The rear axle of a patrol robot rocks about a lengthwise pivot, and each pivot bearing's housing is screwed to a 3 mm wall of the welded 5052 hull; this part gives the screws their hold and spreads the load into the hull. Measured from the pivot's axis, the wall is flat from 68 mm below to 88 mm above, where it bends into floor and roof, and 136 mm to each side. The roof runs out over this part, 92 mm above the axis. The housing lies on the far face: its 65.7 mm spigot comes through a 66 mm hole in the wall and stands 33.5 mm proud, and four M6 screws on an 80 mm circle, at 45 degrees to the vertical, pass through 6.6 mm holes in housing and wall and reach 10 mm past the wall. Each pivot carries about 1 kN across its axis and 0.8 kN along it, in road spray, and 60 parts are needed a year.

Three millimetres of sheet gives an M6 screw only three turns of thread, so the part is a thick plate with the threads in it. At 7.94 mm it gives nearly eight turns, and the screws still come through by 2 mm.

It is 5052, like the wall, so it can be welded on and powder coated with the hull. The weld runs along both sides and the lower edge, about 400 mm, which is ample for 1 kN. Along the top the roof leaves a slot 5 mm wide and 8 mm deep, too narrow for a torch, so that edge is closed with sealant after coating. Laser cutting gives the outline and the large hole; the four M6 holes are then drilled and tapped.

The plate is 120 mm wide and 154 mm high. It runs from 67 mm below the pivot to 87 mm above, stopping 1 mm short of each bend, so the axle's thrust goes into floor and roof instead of dishing the wall.

The central hole is 67 mm, 1 mm larger than the wall's. The wall's hole alone locates the spigot. The screws allow the doubler less error than the spigot does: they have only 0.3 mm all round in the wall's holes. So four M6 screws through the wall hold the doubler in place while it is welded.

CAD program (FreeCAD, mm):

```python
"""Pivot doubler."""

import math
import FreeCAD as App
import Part
from FreeCAD import Vector

DOUBLER = 7.94
TYRE_R = 210
AXLE_Z = TYRE_R
HULL_LOW = 135
TUNNEL_TOP = 302
PIVOT_SEAT = 66
PIVOT_PCD = 80
DOUBLER_W, DOUBLER_Z = 120, (HULL_LOW + 8, TUNNEL_TOP - 5)  # from bend to bend, so that the axle's thrust goes into floor and roof


def polar(radius, angle):
    return radius * math.cos(math.radians(angle)), radius * math.sin(math.radians(angle))


def circle_of(diameter, count, start=0):
    return [polar(diameter / 2, start + 360 * k / count) for k in range(count)]


PIVOT_SCREWS = circle_of(PIVOT_PCD, 4, 45)


def doubler_plate():
    """About the pivot."""
    plate = Part.makeBox(DOUBLER_W, DOUBLER_Z[1] - DOUBLER_Z[0], DOUBLER,
                         Vector(-DOUBLER_W / 2, DOUBLER_Z[0] - AXLE_Z, 0))
    corners = [e for e in plate.Edges if e.BoundBox.ZLength > DOUBLER / 2]
    plate = plate.makeFillet(5, corners)
    return plate.cut(Part.makeCylinder(PIVOT_SEAT / 2 + 0.5, DOUBLER + 2, Vector(0, 0, -1)))


doubler = doubler_plate()
for x, y in PIVOT_SCREWS:
    doubler = doubler.cut(Part.makeCylinder(3, DOUBLER + 2, Vector(x, y, -1)))

result = doubler
Part.show(result)
```
